Two opposed pins let a wheeled drive box rock by 3° on a central block. Each pin also has to stop a pressed-in bronze sleeve from creeping out of the block. Distances in mm from the block's centre, along the pin:

- Block: outer face at 55.8, with an M12 thread running in to the sleeve at 31.
- Sleeve: a Ø8.5 cross hole from 31 to 25. A shaft of 25 mm radius slides inside and must never be touched.
- Drive box: a dry flanged bush, bore 16, in a plate from 57 to 69; the bush's flange faces the block.
- Radial load on each pin: 430 N from the suspension spring, with 760 N sideways when the box is turned against its stop, or with 640 N more up or down when both wheels pull or brake until they slip.
- Fitted and removed from outside with a spanner, in a cramped box.
- 800 a year.

One turned piece can be bearing, screw and locking peg. I start from 22 mm hexagon bar, so the head needs no milling: 7 mm of the bar is left, with its corners skimmed.

Next to the head is a 15.96 mm shoulder for the dry bush. It seats on the block's face, and the head then stands 0.5 mm clear of the plate, so tightening the pin can't pinch the joint. Inside the block come 23 mm for the M12 thread, then an 8 mm tip that enters the sleeve's hole and ends 1.5 mm short of the sliding shaft.

The weakest place is the 9.5 mm thread relief. Against the stop the loads combine to 875 N, but in a straight pull or stop they add up to 1070 N; on a 10 mm arm that gives about 127 N/mm², even with no help from the tight shoulder. 42CrMo4 leaves plenty for knocks. The pin is blackened.

The part in build123d (millimetres):

```python
"""Pivot pin. Its shoulder carries the drive box, and its tip secures the pressed sleeve in the rocker block."""

from build123d import *

EDGE = 0.5  # lead-in chamfer of turned pieces
HEX = 22  # hexagon bar, across flats
PIVOT_X = 57
PIVOT_T = 12
PIVOT_D = 16
PIVOT_TIP = 8
BLOCK_L = 111.6
POST_D = 50


def stepped(steps, sign=1, edge=EDGE):
    """Points (radius, z) along steps (diameter, from, to) of a shaft (sign 1) or a bore (-1), with lead-in chamfers."""
    points = []
    for k, (d, z0, z1) in enumerate(steps):
        for z, way, other in ((z0, 1, k - 1), (z1, -1, k + 1)):
            rise = sign * (d - steps[other][0]) / 2 if 0 <= other < len(steps) else 2 * edge
            points += [(d / 2 - sign * edge, z), (d / 2, z + way * edge)][::way] if rise > edge and d else [(d / 2, z)]
    return points


def half_section(outside, bore=(), grooves=()):
    """The sketch of a turned piece about z."""
    inside = stepped(bore, -1) if bore else [(0, outside[0][1]), (0, outside[-1][2])]
    with BuildSketch(Plane.XZ) as section:
        Polygon(*stepped(outside), *inside[::-1], align=None)
        for d, z0, z1 in grooves:
            with Locations((d / 2, z0)):
                Rectangle(d, z1 - z0, align=Align.MIN, mode=Mode.SUBTRACT)
    return section.sketch


HEX_D = 25  # the bar's corners are skimmed to this
PIVOT_THREAD = 23
PIVOT_HEAD = PIVOT_X + PIVOT_T + 0.5
PIVOT_OUTSIDE = [(PIVOT_TIP, POST_D / 2 + 1.5, BLOCK_L / 2 - PIVOT_THREAD), (12, BLOCK_L / 2 - PIVOT_THREAD, BLOCK_L / 2), (PIVOT_D - 0.04, BLOCK_L / 2, PIVOT_HEAD), (HEX_D, PIVOT_HEAD, PIVOT_HEAD + 7)]
PIVOT_GROOVES = [(9.5, BLOCK_L / 2 - 3, BLOCK_L / 2)]
outside = PIVOT_OUTSIDE
grooves = PIVOT_GROOVES

with BuildPart() as piece:
    revolve(half_section(outside, grooves=grooves), Axis.Z)
    with BuildSketch(Plane.XY.offset(outside[0][1])):
        RegularPolygon(HEX / 2, 6, major_radius=False)
    extrude(amount=outside[-1][2] - outside[0][1], mode=Mode.INTERSECT)

result = piece.part
```
